Two cabinet doors meet at the centre and are held shut by a 6 mm pin that runs across both. This part ties that pin to the cabinet. Take the front edge of an inner partition as datum.

- The pin's axis is level, 52.5 mm ahead of the datum.
- The doors' edges leave a slot 5.4 mm wide and 28 mm high, plus 4 mm of rounded run-out at each end, centred on the pin. Plates on the doors' fronts narrow it to 4.4 mm.
- The partition has a pocket on its mid-plane, 24.2 mm high, with a half-round end 65.6 mm behind the datum.
- Two M3 screws come through the partition from the side, 17.5 and 47.5 mm behind the datum. The pocket is open on the far side, where a nut could be reached.
- The partition stands on a shelf that may sink 3 mm under load, and the pin must still slide.
- Load: 150 N forwards from the pin.
- 120 a year.

The part is a flat strap, laser-cut from 3 mm brass: 120 mm long and 24 mm high, about half of it in the partition. At 3 mm it passes between the doors' plates with 0.7 mm on each side, and its M3 threads get six turns, so no nuts are needed.

The eye is an upright slot, 8 mm wide and 14 mm high. A 6 mm pin can then sit 4 mm above or below centre, more than the shelf sinks.

Ahead of the slot is a 4 mm wall. Taken as a beam 14 mm long, fixed at its ends, it sees 150 x 14 / 8 / 8 mm³ = 33 MPa, which is low for brass.

All four corners are rounded to 6 mm. At the rear this lets the strap seat in the pocket's half-round end, where square corners would foul. At the front it leaves no sharp point between the doors.

The part in FreeCAD (millimetres):

```python
"""Lock tongue. The origin is the middle of the strap, on one face; x is upright and y points into the cabinet.
The partition's front edge is at y = 0.5. DOOR_Y, PLATE_Y and HASP_Y count from the cabinet's front, 41 mm ahead of that edge."""

import FreeCAD as App
import Part
from FreeCAD import Vector

BEAD_R = 2
DOOR_T = 26
DOOR_Y = BEAD_R + DOOR_T / 2
PLATE_T = 1.5
PLATE_Y = DOOR_Y - DOOR_T / 2 - PLATE_T
LOCK_H = 24
LOCK_OUT = 20
LOCK_R = 6
LOCK_AXIS = 12
THREAD = 3
HASP_T = 3
HASP_L = 120
HASP_HOLE = 8
HASP_FIXINGS = (18, 48)
HASP_Y, HASP_RISE = PLATE_Y - LOCK_OUT + HASP_L / 2, 6  # its eye is an upright slot, so that a loaded shelf can sag without binding the pin

HASP_EYE = PLATE_Y - LOCK_AXIS - HASP_Y

strap = Part.makeBox(LOCK_H, HASP_L, HASP_T, Vector(-LOCK_H / 2, -HASP_L / 2, 0))
uprights = [e for e in strap.Edges if abs(e.tangentAt(e.FirstParameter).z) > 0.99]
strap = strap.makeFillet(LOCK_R, uprights)

x, r = HASP_RISE / 2, HASP_HOLE / 2
a = Vector(-x, HASP_EYE - r, 0)
b = Vector(x, HASP_EYE - r, 0)
c = Vector(x, HASP_EYE + r, 0)
d = Vector(-x, HASP_EYE + r, 0)
outline = Part.Wire([
    Part.LineSegment(a, b).toShape(),
    Part.Arc(b, Vector(x + r, HASP_EYE, 0), c).toShape(),
    Part.LineSegment(c, d).toShape(),
    Part.Arc(d, Vector(-x - r, HASP_EYE, 0), a).toShape(),
])
eye = Part.Face(outline).extrude(Vector(0, 0, HASP_T))

fixings = [Part.makeCylinder(THREAD / 2, HASP_T, Vector(0, y, 0)) for y in HASP_FIXINGS]

result = strap.cut([eye] + fixings)
Part.show(result)
```
